Four uprights carry a light frame over the rear deck of a tracked robot. One of them also holds the camera mast, about 2 kg with its axis 39 mm to the side, and two hold the antenna's bracket.

From the deck's top face, the underside of the frame's bars is at 229 mm. The bars are 14 mm wide with rounded ends. An M6 bolt comes up through the deck and reaches 11 mm above it. Another M6 screw comes down through the bars and reaches 13 mm below them.

Mast clamp and bracket slide over the upright at any height and are fixed by M6 set screws; their bores will be made to suit you. People will pull at this frame: count on 200 N sideways at the top, shared by the four. It lives outdoors, and we need 400 a year.

Clamps that slide to any height want a plain round bar, so that is what I use: S355, 13 mm across, sawn, faced to 229 mm and painted. It stays just inside the 14 mm bars. Steel also takes the points of the set screws without much damage.

Each end has an M6 thread 18 mm deep, more than either screw reaches. Both ends are alike, so the post can't be fitted upside down.

The side pull gives 50 N a post. If the bars gave no help at all, the foot would see 50 × 229 = 11,450 N mm. Round the threaded hole the section modulus is about 206 mm³, so the stress is 56 MPa, far below the steel's yield.

CAD program (build123d, mm):

```python
"""Frame post."""

from build123d import *

PITCH = {2: 0.4, 3: 0.5, 4: 0.7, 5: 0.8, 6: 1, 8: 1.25, 12: 1.5}
LEAD_IN = 0.5
GASKET_GAP = 1
HULL_TOP = 153
DECK_T = 5
DECK_UNDER = HULL_TOP + GASKET_GAP
DECK_TOP = DECK_UNDER + DECK_T
POST_D = 13
POST_TOP = 388
Z = (0, 0, 1)
NZ = (0, 0, -1)
DOWN = (Align.CENTER, Align.CENTER, Align.MAX)


def half_section(*points):
    """The half section (radius, z) of a turned piece."""
    with BuildSketch(Plane.XZ) as section:
        Polygon(*points, align=None)
    return section.sketch


def ring_section(bore, outside, z0, z1, edge=LEAD_IN):
    """A ring's half section with its outer edges broken."""
    r, big = bore / 2, outside / 2
    return half_section((r, z0), (big - edge, z0), (big, z0 + edge), (big, z1 - edge), (big - edge, z1), (r, z1))


def holes(points, way, d, depth):
    """Plain holes; way points out of the face that they start in."""
    with Locations(*[Plane(origin=p, z_dir=way) for p in points]):
        Cylinder(d / 2, depth, align=DOWN, mode=Mode.SUBTRACT)


def tapped(points, way, m, depth):
    """Blind threads, drilled three pitches deeper."""
    holes(points, way, m, depth)
    holes(points, way, round(m - PITCH[m] + 0.01, 1), depth + 3 * PITCH[m])


d = POST_D
length = POST_TOP - DECK_TOP
m = 6
depth = 18

with BuildPart() as post:
    revolve(ring_section(0, d, 0, length), Axis.Z)
    tapped([(0, 0, 0)], NZ, m, depth)
    tapped([(0, 0, length)], Z, m, depth)

result = post.part
```
